The two outermost strings of an oud, 1.1 and 0.6 mm thick, are each tuned and held by a hand-turned piece that crosses the pegbox. With the datum on the pegbox's middle plane and distances counted towards the player's fingers, it sits in tapered seats, 1:25 and 7.18 mm across at the datum, in two cheeks that reach from 12 to 19 mm on either side. The string pulls 36 N and comes from a point 16.85 mm out, 33 mm away for the thick one; it takes three turns of the thick string or five of the thin, the hand gives up to 0.5 N m, neighbours on the same side are 28 mm apart, and 600 are needed a year.

The string's hole decides how well this peg stays in. Placed 8.5 mm out, three turns of the thick string build up to 11.8 mm, right beside the cheek. The string then runs only 5 mm sideways over 33 mm and draws the peg outwards with about 5.5 N. With the hole at 4 mm it would be about 10 N.

The shank has the seats' taper and is 7.2 mm across at the datum. The extra 0.02 mm makes it wedge half a millimetre past first touch. Its tip passes the far cheek, so the peg can be pushed further in as it wears.

Rosewood is dense and turns cleanly, with the grain along the peg. At 0.5 N m the shank would see about 7 MPa of shear at the datum, before the 1.5 mm hole's effect. The head is 21 mm wide, which leaves 7 mm between neighbours, and is hollowed on both sides to 12 mm for finger and thumb.

CAD program (FreeCAD, mm):

```python
"""Outer peg."""

import math

import FreeCAD as App
import Part
from FreeCAD import Vector

STRING_HOLE_D = 1.5
PEG_D, PEG_TAPER, PEG_TIP = 7.2, 1 / 25, -21  # lute peg taper 1:25; the diameter is at the pegbox's middle
BEADS = [(12.5, 48, 52), (16.5, 51, 55), (15, 53, 58)]  # diameter, from, to
HEAD_D, HEAD_Z, HEAD_END, HEAD_R = 21, 54.5, 79, 6
HEAD_T, HOLLOW_R = 12, 45
OUTER_HOLE_Z = 8.5
TIP_CHAMFER = 0.5


def peg_r(z):
    return (PEG_D + z * PEG_TAPER) / 2


def line(start, end):
    return Part.LineSegment(Vector(start[0], 0, start[1]), Vector(end[0], 0, end[1])).toShape()


def arc(start, middle, end):
    return Part.Arc(*[Vector(r, 0, z) for r, z in (start, middle, end)]).toShape()


def turned(edges):
    return Part.Face(Part.Wire(edges)).revolve(Vector(0, 0, 0), Vector(0, 0, 1), 360)


peg = turned(
    Part.makePolygon(
        [
            Vector(0, 0, PEG_TIP),
            Vector(peg_r(PEG_TIP) - TIP_CHAMFER, 0, PEG_TIP),
            Vector(peg_r(PEG_TIP + TIP_CHAMFER), 0, PEG_TIP + TIP_CHAMFER),
            Vector(peg_r(HEAD_Z), 0, HEAD_Z),
            Vector(0, 0, HEAD_Z),
            Vector(0, 0, PEG_TIP),
        ]
    ).Edges
)

for d, start, end in BEADS:
    flat_r = (d - (end - start)) / 2
    bead = turned(
        [
            line((0, start), (flat_r, start)),
            arc((flat_r, start), (d / 2, (start + end) / 2), (flat_r, end)),
            line((flat_r, end), (0, end)),
            line((0, end), (0, start)),
        ]
    )
    peg = peg.fuse(bead)

flat_r = HEAD_D / 2 - HEAD_R
arc_mid = HEAD_R * math.sqrt(0.5)
head = turned(
    [
        line((0, HEAD_Z), (flat_r, HEAD_Z)),
        arc(
            (flat_r, HEAD_Z),
            (flat_r + arc_mid, HEAD_Z + HEAD_R - arc_mid),
            (HEAD_D / 2, HEAD_Z + HEAD_R),
        ),
        line((HEAD_D / 2, HEAD_Z + HEAD_R), (HEAD_D / 2, HEAD_END - HEAD_R)),
        arc(
            (HEAD_D / 2, HEAD_END - HEAD_R),
            (flat_r + arc_mid, HEAD_END - HEAD_R + arc_mid),
            (flat_r, HEAD_END),
        ),
        line((flat_r, HEAD_END), (0, HEAD_END)),
        line((0, HEAD_END), (0, HEAD_Z)),
    ]
)
peg = peg.fuse(head)

hollows = [
    Part.makeCylinder(
        HOLLOW_R,
        2 * HEAD_D,
        Vector(-HEAD_D, side * (HEAD_T / 2 + HOLLOW_R), HEAD_END),
        Vector(1, 0, 0),
    )
    for side in (1, -1)
]
string_hole = Part.makeCylinder(
    STRING_HOLE_D / 2, HEAD_D, Vector(-HEAD_D / 2, 0, OUTER_HOLE_Z), Vector(1, 0, 0)
)

result = peg.cut(hollows).cut(string_hole)
Part.show(result)
```
